We need the soft body of an air-driven finger, 100 a year, for students to use indoors. It curls at least 140° at 0.9 bar, straightens when vented, and must survive 1 bar and 2,000 curls.

Datum: the point where the rigid inlet tube's axis leaves the root end. Going in, the tube slopes 25° to the finger's length, away from the side it curls toward. It is 4.5 mm across, reaches 8.5 mm in and must open into the air space. A 7.5 mm flange sits from 3 to 4.2 mm in.

A pad closes the tip: 13 mm square, 1.5 mm thick, corners 3.5 mm. Its inner face is 51.9 mm from the datum along the finger, centred 2.95 mm away from the curl side. Allow 0.2 mm of adhesive round it.

Finger and pad must fit within 60 × 20 × 20 mm.

To curl 140° on 0.9 bar, the crest side must lengthen easily while the base doesn't. I use 45 Shore A silicone and six chambers at 8.3 mm pitch. Their 1.5 mm facing walls swell and push each other apart, and a 3 mm base bends as the hinge.

The body is cast in one piece round a soluble core and the tube, because a glued seam along its length would be peeled at every curl. The valleys narrow from 2.4 mm at the sides to 1 mm in the middle, so a mould split along the finger's middle can open, and the swelling walls meet there first.

Passages 2 mm high run under the folds. Their edges are rounded to 0.8 mm, since the rubber stretches most there. The core washes out through a 7 × 4 mm slot behind the pad, whose recess is 0.5 mm deep. The root wall is a solid dome, thick enough to bury the flange.

The part in CadQuery (millimetres):

```python
"""Finger. It lies along -X from the rim of its root wall, with its base, the side it curls toward, on z = 0.
The brief's datum, where the tube's axis leaves the root end, is INLET_AT: x = 3.8, y = 0, z = 4.8."""

import math
import cadquery as cq

WIDTH = 16
HEIGHT = 15.5
EDGE_R = 1  # along the finger
RIM_R = 0.6  # round the folds and the end walls
PITCH = 8.3
END_CHAMBER = 7.7  # from an end fold to the rim of its end wall
FOLDS = [-END_CHAMBER - k * PITCH for k in range(5)]
LENGTH = END_CHAMBER - FOLDS[-1]
FLOOR = 6.2  # above the base
GAP_IN_MIDDLE = 1  # when vented
GAP_AT_SIDE = 2.4  # when vented
GAP_AT_CREST = 3  # when vented
SHOULDER = 10  # above this the chambers taper to their crests
RUN_OUT = 0.2  # of the valley and the dome, past the finger's faces
DOME_IN_MIDDLE = (1, 4.3, 1.2)
DOME_AT_SIDE = (0, 0.3, 0)
BASE_WALL = 3  # the flexure: it bends and hardly stretches
FACING_WALL = 1.5
FLOOR_WALL = 1.2  # under a fold; it leaves a passage 2 high
SIDE_WALL = 1.2
ROOF_WALL = 1.5
ROOT_WALL = 2.5  # behind the solid dome
TIP_WALL = 2
HAUNCH = 1.8  # between base and side walls; it holds the folds down against the pressure
ROOM_R = 1  # along the finger
ROOM_RIM_R = 0.8  # round the facing walls; it blunts the passages' edges, where the rubber stretches most
TUBE_D = 4.5
TUBE_OUT = 20  # from the dome to the hose; the hand grips this shank, clear of the barb's neck
TUBE_IN = 8.5  # from the dome into the root chamber
INLET_AT = (3.8, 0, 4.8)  # on the dome
INLET_LEAN = 25  # toward the base
FLANGE_D = 7.5
FLANGE_AT = 3  # under the dome
FLANGE_THICK = 1.2
FLANGE_EDGE = 0.3  # chamfered, so that it doesn't cut the rubber
LEAD_IN = 0.5
TAIL_NECK_D = 2.6  # of the barb for the hose
TAIL_NOSE_D = 2.5
OPENING_WIDE = 7
OPENING_HIGH = 4
PAD = 13
PAD_R = 3.5
PAD_SEAT = 0.5  # the depth of the recess that locates it
BOND = 0.2  # adhesive round the pad
BARB_D = 3.3
BARB_LENGTH = 6
BARB_CONE = 3
INLET = cq.Location(INLET_AT, (0, 1, 0), 90 + INLET_LEAN)
TIP = cq.Location((-LENGTH, 0, HEIGHT / 2), (0, 1, 0), -90)


def across(at_side, in_middle):
    """The three planes of a loft across the width, each with its size."""
    side = WIDTH / 2 + RUN_OUT
    return [(cq.Workplane("XZ", origin=(0, y, 0)), size)
            for y, size in ((side, at_side), (0, in_middle), (-side, at_side))]


def valley(facing=0, under=0):
    """The space between two chambers, with the given walls beside and under it."""
    top, mouth, bottom = HEIGHT + RUN_OUT, GAP_AT_CREST / 2 + facing, FLOOR - under
    rise = top - SHOULDER
    halfway = SHOULDER + rise / 2
    wires = []
    for plane, gap in across(GAP_AT_SIDE, GAP_IN_MIDDLE):
        half = gap / 2 + facing
        # the taper's arc leaves the shoulder upright
        radius = ((mouth - half) ** 2 + rise**2) / (2 * (mouth - half))
        bend = half + radius - math.sqrt(radius**2 - (rise / 2) ** 2)
        wires.append(
            plane.moveTo(-half, bottom + half)
            .threePointArc((0, bottom), (half, bottom + half))
            .lineTo(half, SHOULDER)
            .threePointArc((bend, halfway), (mouth, top))
            .lineTo(-mouth, top)
            .threePointArc((-bend, halfway), (-half, SHOULDER))
            .close()
            .val()
        )
    return cq.Workplane(obj=cq.Solid.makeLoft(wires))


def before_dome():
    """What lies in front of the root wall."""
    low, high = -RUN_OUT, HEIGHT + RUN_OUT
    wires = [
        plane.moveTo(at_base, low)
        .threePointArc((at_half, HEIGHT / 2), (at_crest, high))
        .lineTo(HEIGHT, high)
        .lineTo(HEIGHT, low)
        .close()
        .val()
        for plane, (at_base, at_half, at_crest) in across(DOME_AT_SIDE, DOME_IN_MIDDLE)
    ]
    return cq.Workplane(obj=cq.Solid.makeLoft(wires))


def on_fold_rim(edge):
    """Whether an edge runs round a fold, down the sides or across a crest, and not inside the fold."""
    at = edge.Center()
    near_fold = any(abs(at.x - x) < 0.4 * PITCH for x in FOLDS)
    return near_fold and (abs(at.y) > 1 or at.z > SHOULDER + 1)


def cut_folds(body, fold, rim_r):
    """The body less the five folds, with their rims rounded."""
    for x in FOLDS:
        body = body.cut(fold.translate((x, 0, 0)))
    return body.edges("not |X").filter(on_fold_rim).fillet(rim_r)


def finger_skin():
    """The finger's outside: a bar, less the five valleys and what lies before its dome."""
    skin = (
        cq.Workplane("XY", origin=(-LENGTH, 0, 0))
        .box(LENGTH + HEIGHT / 2, WIDTH, HEIGHT, centered=(False, True, False))
        .edges("|X").fillet(EDGE_R)
        .faces("<X").edges().fillet(RIM_R)
        .cut(before_dome())
        .faces(">X").edges().fillet(RIM_R)
    )
    return cut_folds(skin, valley(), RIM_R)


def finger_room():
    """Its air space: six plain cavities on one channel that runs under the folds"""
    half, ceiling = WIDTH / 2 - SIDE_WALL, HEIGHT - ROOF_WALL
    corners = [(half - HAUNCH, BASE_WALL), (half, BASE_WALL + HAUNCH), (half, ceiling)]
    room = (
        cq.Workplane("YZ", origin=(TIP_WALL - LENGTH, 0, 0))
        .polyline(corners + [(-y, z) for y, z in reversed(corners)])
        .close()
        .extrude(LENGTH - TIP_WALL - ROOT_WALL)
        .edges("|X").fillet(ROOM_R)
        .faces("|X").edges().fillet(ROOM_RIM_R)
    )
    return cut_folds(room, valley(FACING_WALL, FLOOR_WALL), ROOM_RIM_R)


def tube_skin():
    """The inlet tube's outside, along z from the dome: its end in the chamber, the flange, the shank and the hose barb."""
    end = TUBE_OUT + BARB_LENGTH
    flange = (
        cq.Workplane("XY", origin=(0, 0, -FLANGE_AT))
        .circle(FLANGE_D / 2)
        .extrude(-FLANGE_THICK)
        .edges("%CIRCLE").chamfer(FLANGE_EDGE)
    )
    return (
        cq.Workplane("XZ")
        .polyline([(0, -TUBE_IN), (TUBE_D / 2, -TUBE_IN), (TUBE_D / 2, TUBE_OUT), (TAIL_NECK_D / 2, TUBE_OUT),
                   (TAIL_NECK_D / 2, end - BARB_CONE), (BARB_D / 2, end - BARB_CONE), (TAIL_NOSE_D / 2, end), (0, end)])
        .close()
        .revolve(360, (0, 0, 0), (0, 1, 0))
        .faces("<Z").edges().chamfer(LEAD_IN)
        .union(flange)
    )


def tip_opening(reach):
    """The opening in the tip wall and the pad's recess, run on outward by reach."""
    recess = (
        cq.Workplane("XY", origin=(0, 0, -PAD_SEAT))
        .rect(PAD + 2 * BOND, PAD + 2 * BOND)
        .extrude(PAD_SEAT + reach)
        .edges("|Z").fillet(PAD_R + BOND)
    )
    return (
        cq.Workplane("XY", origin=(0, 0, -TIP_WALL))
        .slot2D(OPENING_WIDE, OPENING_HIGH, 90)
        .extrude(TIP_WALL)
        .union(recess)
    )


finger = (
    finger_skin()
    .cut(finger_room())
    .cut(cq.Workplane(obj=tube_skin().val().moved(INLET)))
    .cut(cq.Workplane(obj=tip_opening(TIP_WALL).val().moved(TIP)))
)

result = finger
```
